Twelve of these, 30° apart, carry the free rollers of a wheel that rolls on a 127 mm radius. Radii are from the wheel's centre, other distances from the part's middle plane. On one side a roller turns about a line at radius 98 mm, on a bearing of 15 mm bore that fills 7.5 to 20.5 mm. On the other, at radius 108.5 mm, a smaller one has bearings of 15 mm bore from 5.5 to 12.5 mm and 12 mm bore from 18 to 24 mm. Both treads start at 3.7 mm. Inside lies a hub of 59.5 mm radius; two rings of 71.5 mm outer radius, 24 mm apart, grip the part, with an M3 screw at radius 68.5 mm, 3° toward the smaller roller. Once a turn 981 N presses inward, up to 32.2 mm out on the large roller and 25.5 mm on the small. Yearly need: 36,000.

The treads leave 7.4 mm between them, so the blade is 5.4 mm thick at its middle. That is too little to hold a separate stud, so both spindles are forged in one piece with it, in 7075-T6, and milled round.

The small spindle is 15 mm at its root: 981 N × 20 mm / 331 mm³ = 59 MPa. It steps down to 12 mm at 17 mm, clear of the outer bearing. The large one is 15 mm throughout, at 73 MPa. Each has a 17 mm shoulder and a circlip groove. The fillet at the foot of each shoulder is 0.3 mm, the most that the bearings there allow. One of 0.38 mm would be 0.08 mm too large: a ring could ride up on it and stand off its shoulder.

Load on one roller, then the other, bends the blade both ways. The large shoulder therefore runs into a pad through a 3 mm cove, and the pad into the blade through an oval ramp. That cove is the place to watch in an endurance test.

The foot spans the full 30° and butts against its neighbours, with a 3 mm pin hole in each end. Rebates on both sides locate the rings.

CAD program (CadQuery, mm):

```python
"""Bracket."""

from math import cos, radians, sin, tan
import cadquery as cq

WHEEL_R = 127
FORGE_STOCK = 1
BRACKET_DRAFT = 1.5
SEAT_R = 59.5
SEAT_PLAY = 0.05
BARREL_R = SEAT_R - SEAT_PLAY / 2
SCREW_HOLE = 3.2
BEARINGS = {"608": (8, 22, 7, 12.5), "3002": (15, 32, 13, 20.4), "6001": (12, 28, 8, 17.1), "6003": (17, 35, 10, 22.8), "6901": (12, 24, 6, 15.8), "6902": (15, 28, 7, 19.2)}
JOURNAL_PLAY = 0.02
CLIPS = {12: (11.5, 1.7), 15: (14.3, 2.2), 17: (16.2, 2.3)}
CLIP_GROOVE_W = 1.1
A_PAIRS, A_LARGE_AXIS, A_SMALL_AXIS = 12, 98, 108.5
A_LARGE_BEARING = "3002"
A_SMALL_BEARING = "6901"
A_ROOT_BEARING = "6902"  # in the small roller, next to the blade
A_LARGE_SEATS = (7.5,)
A_SMALL_SEATS = (5.5, 18)
BLADE_T, BLADE_HALF, BLADE_TIP = 5.4, 17, 120.5
FLARE_AT, FLARE_ANGLE, FLARE_R = 83.9, 45, 18
FOOT_R, FOOT_HALF, FOOT_TOP_R, HEEL_ANGLE = 59.8, 12, 68, 10  # the feet butt into an arch, clear of the hub
TOE_ANGLE = HEEL_ANGLE - 360 / A_PAIRS
FOOT_PIN_D, FOOT_PIN_L, FOOT_PIN_R = 3, 12, 64  # ties each heel to the next toe
SPINDLE_TAIL, SPINDLE_ROOT, LARGE_SHOULDER_D, SMALL_SHOULDER_D = 2.4, 0.3, 17, 17  # the bearings allow no larger root fillet
ROOT_D, ROOT_END, ROOT_COVE_R = BEARINGS[A_ROOT_BEARING][0], A_SMALL_SEATS[1] - 1, 2.5
PAD_Y, COVE_R, RAMP_L, RAMP_W, RAMP_SHIFT, RAMP_Y0, RAMP_Y1, RAMP_TOP_D = 4.3, 3.05, 39, 33, 2.5, 2.2, 6.5, 18
RING_R = 71.5
RING_PLAY = 0.08
RING_SCREW_R, RING_SCREW_ANGLE = 68.5, -3


def polar(r, angle):
    return r * cos(radians(angle)), r * sin(radians(angle))


def outline(points, plane="XZ"):
    """A closed wire through corners (a, b), or (a, b, radius) where a corner is rounded."""
    path = cq.Workplane(plane).moveTo(*points[0])
    for before, corner, after in zip(points, points[1:], points[2:] + points[:1]):
        if len(corner) == 2:
            path = path.lineTo(*corner)
            continue
        p, radius = cq.Vector(*corner[:2]), corner[2]
        u = (cq.Vector(*before[:2]) - p).normalized()
        v = (cq.Vector(*after[:2]) - p).normalized()
        half = u.getAngle(v) / 2
        start, end = p + u * (radius / tan(half)), p + v * (radius / tan(half))
        middle = p + (u + v).normalized() * (radius / sin(half) - radius)
        path = path.lineTo(start.x, start.y).threePointArc((middle.x, middle.y), (end.x, end.y))
    return path.close()


def turned(points, angle=360):
    """The solid that a half section (radius, z) sweeps about z."""
    return outline(points).revolve(angle, (0, 0, 0), (0, 1, 0)).val()


def drilled(d, depth):
    """A blind hole from z = 0 down, with the drill's point."""
    return turned([(0, 0), (d / 2, 0), (d / 2, -depth), (0, -depth - 0.3 * d)])


def sector(r0, r1, a0, a1):
    """A piece of a ring, wider than the blade."""
    middle = (a0 + a1) / 2
    return (
        cq.Workplane("XY")
        .moveTo(*polar(r0, a0))
        .lineTo(*polar(r1, a0))
        .threePointArc(polar(r1, middle), polar(r1, a1))
        .lineTo(*polar(r0, a1))
        .threePointArc(polar(r0, middle), polar(r0, a0))
        .close()
        .extrude(BLADE_HALF + 1, both=True)
    )


A_LARGE_PLACE = cq.Location((A_LARGE_AXIS, 0, 0), (1, 0, 0), -90)
A_SMALL_PLACE = cq.Location((A_SMALL_AXIS, 0, 0), (1, 0, 0), 90)


def spindle(bearing, seats, shoulder_d):
    """A spindle's diameter and its shoulder's, and where shoulder, circlip and end lie."""
    bore, _, width, _ = BEARINGS[bearing]
    return bore, shoulder_d, seats[0], seats[-1] + width, seats[-1] + width + SPINDLE_TAIL


LARGE_SPINDLE, SMALL_SPINDLE = spindle(A_LARGE_BEARING, A_LARGE_SEATS, LARGE_SHOULDER_D), spindle(A_SMALL_BEARING, A_SMALL_SEATS, SMALL_SHOULDER_D)
HEEL, TOE = (
    cq.Location((0, 0, 0), (0, 0, 1), angle) * cq.Location((FOOT_PIN_R, 0, 0), (1, 0, 0), turn)
    for angle, turn in ((HEEL_ANGLE, -90), (TOE_ANGLE, 90))
)
FOOT_HOLES = [(HEEL, FOOT_PIN_L / 2), (TOE, FOOT_PIN_L / 2 + 0.5)]


def bracket_forging():
    half, seat, over = BLADE_T / 2, FOOT_R - FORGE_STOCK - 0.3, 0.9
    slope = tan(radians(TOE_ANGLE - over))
    toe_x = (FLARE_AT * tan(radians(FLARE_ANGLE)) + half) / (tan(radians(FLARE_ANGLE)) - slope)
    plan = outline(
        [polar(seat, HEEL_ANGLE + over), polar(seat, TOE_ANGLE - over), (toe_x, toe_x * slope), (FLARE_AT, -half, FLARE_R),
         (BLADE_TIP + 2, -half), (BLADE_TIP + 2, half), (FOOT_TOP_R, half, 1), polar(FOOT_TOP_R, HEEL_ANGLE + over)],
        "XY",
    )
    face = plan.extrude(-1).faces(">Z").val()
    forging = cq.Workplane(obj=cq.Solid.extrudeLinear(face, cq.Vector(0, 0, BLADE_HALF + 1), BRACKET_DRAFT))
    # The small spindle, and its cove into the drafted blade
    r, collar, step, tip = SMALL_SPINDLE[0] / 2 + FORGE_STOCK, SMALL_SHOULDER_D / 2, ROOT_END + FORGE_STOCK, SMALL_SPINDLE[4] + FORGE_STOCK
    small = turned([(0, 0), (collar, 0), (collar, step, 1), (r, step + collar - r, 1), (r, tip, 1), (0, tip + 0.6)], 180)
    forging = (
        forging.union(small.moved(A_SMALL_PLACE))
        .edges(cq.selectors.NearestToPointSelector((A_SMALL_AXIS, -half, collar)))
        .fillet(ROOT_COVE_R)
        .mirror("XY", union=True)
    )
    blade = cq.Workplane("XZ").slot2D(2 * BLADE_TIP, 2 * BLADE_HALF).extrude(BARREL_R, both=True)
    ramp = (
        cq.Workplane("XZ", origin=(A_LARGE_AXIS - RAMP_SHIFT, RAMP_Y0, 0))
        .ellipse(RAMP_L / 2, RAMP_W / 2)
        .workplane(offset=RAMP_Y0 - RAMP_Y1)
        .center(RAMP_SHIFT, 0)
        .circle(RAMP_TOP_D / 2)
        .loft()
    )
    d, shoulder_d, shoulder, _, end = LARGE_SPINDLE
    r, collar = d / 2 + FORGE_STOCK, shoulder_d / 2 + FORGE_STOCK
    large = turned([(0, 0), (collar, 0), (collar, shoulder + 0.2), (r, shoulder + FORGE_STOCK + 0.2, 0.5), (r, end + FORGE_STOCK, 1), (0, end + FORGE_STOCK + 0.6)])
    return forging.intersect(blade).union(ramp).union(large.moved(A_LARGE_PLACE))


bracket = bracket_forging()

# Spindles with shoulder and circlip groove
for place, (d, shoulder_d, shoulder, clip, end), floor in ((A_LARGE_PLACE, LARGE_SPINDLE, PAD_Y), (A_SMALL_PLACE, SMALL_SPINDLE, None)):
    r, groove, reach = (d - JOURNAL_PLAY) / 2, CLIPS[d][0] / 2, (RAMP_L / 2 if floor else shoulder_d / 2 + 1)
    root_r = r if floor else (ROOT_D - JOURNAL_PLAY) / 2
    root = [] if floor else [(r, ROOT_END, SPINDLE_ROOT), (root_r - 0.3, ROOT_END), (root_r, ROOT_END - 0.3)]
    step = [(shoulder_d / 2, shoulder), (shoulder_d / 2, floor, COVE_R), (reach, floor)] if floor else [(reach, shoulder)]
    waste = turned([(0, end), (r - 0.3, end), (r, end - 0.3), (r, clip + CLIP_GROOVE_W), (groove, clip + CLIP_GROOVE_W), (groove, clip), (r, clip),
                    *root, (root_r, shoulder, SPINDLE_ROOT), *step, (reach, end + 2), (0, end + 2)])
    bracket = bracket.cut(waste.moved(place))

# The foot's underside and ends, and the rebates in which both rings are piloted
bracket = bracket.intersect(sector(FOOT_R, 2 * WHEEL_R, TOE_ANGLE, HEEL_ANGLE + 90))
bracket = bracket.cut(sector(BARREL_R - 1, FOOT_TOP_R + 1, HEEL_ANGLE, HEEL_ANGLE + 5))
rebate = cq.Workplane("XY", origin=(0, 0, FOOT_HALF)).circle(RING_R + RING_PLAY).extrude(BLADE_HALF + 1 - FOOT_HALF)
bracket = bracket.cut(rebate).cut(rebate.mirror("XY"))
bracket = bracket.cut(
    cq.Workplane("XY")
    .center(*polar(RING_SCREW_R, RING_SCREW_ANGLE))
    .circle(SCREW_HOLE / 2)
    .extrude(BLADE_HALF + 1, both=True)
)
for place, depth in FOOT_HOLES:
    bracket = bracket.cut(drilled(FOOT_PIN_D, depth).moved(place))

result = bracket
```
